Background: the right end wall of a mowing head is a 10 mm plate, about a third of it covered by the belt guard. The bare area behind the guard needs stiffening against posts and stones.

Requirements, in mm from the rotor's axis, x forward and z up:
- The piece stands on the wall's outer face.
- The belt guard is a band of 93 radius round a line that rises from the axis at 127 degrees. It is taken off for service, so keep at least 5 clear.
- The rear skid bolt is at (-276, -116), and the skid's upper edge is near z = -98 there.
- Nothing may stand out further than the guard, 74 from the wall.
- The wall should become at least five times as stiff locally.

A strip on edge adds the most stiffness for its weight. I use S355, 5 mm thick, standing 34 mm out from the wall. Taken with a 100 mm wide strip of the 10 mm wall, it raises the second moment of area from 8,300 to about 95,000 mm4, eleven times. It still stands well inside the guard's 74 mm.

The upper leg points straight at the belt guard and ends 7 mm short of it, so the guard comes off freely. From there the strip runs 52 mm back and down. It then turns 21 degrees and goes on for 44 mm toward the rear skid bolt, where knocks enter the wall. It stops well above the skid.

The strip is laser-cut and bent once, with an 8 mm inner radius, then welded to the wall along its edge.

The model, in CadQuery:

```python
"""Rear rib. x and z count from the rotor's axis; y = 0 is the middle of the strip's width, so the wall's outer face lies at y = 17 and the rib stands out toward -y."""

import math
import cadquery as cq


def polar(radius, degrees, centre=(0, 0)):
    return centre[0] + radius * math.cos(math.radians(degrees)), centre[1] + radius * math.sin(math.radians(degrees))


def heading(a, b):
    return math.degrees(math.atan2(b[1] - a[1], b[0] - a[0]))


def along(a, b, run, aside=0):
    """The point that lies run from a toward b, and aside to the left of that line."""
    return polar(aside, heading(a, b) + 90, polar(run, heading(a, b), a))


SHELL_R = 8
RIB, RIB_W, RIB_T = [(196, 40), (171, 63), (20, 112), (-70, 92), (-192, 2), (-216, -35)], 34, 5

points = [along(RIB[4], RIB[3], 52), *RIB[4:]]
start, bend, end = points
before, after = heading(start, bend), heading(bend, end)
turn = after - before

# points run along one face, the metal lies to their left
inner_bend = polar(RIB_T / math.cos(math.radians(turn / 2)), before + turn / 2 + 90, bend)
far = [polar(RIB_T, before + 90, start), inner_bend, polar(RIB_T, after + 90, end)]

result = (
    cq.Workplane("XZ")
    .polyline(points + far[::-1])
    .close()
    .extrude(RIB_W / 2, both=True)
    .edges(cq.selectors.NearestToPointSelector((bend[0], 0, bend[1])))
    .fillet(SHELL_R + RIB_T)
    .edges(cq.selectors.NearestToPointSelector((inner_bend[0], 0, inner_bend[1])))
    .fillet(SHELL_R)
)
```
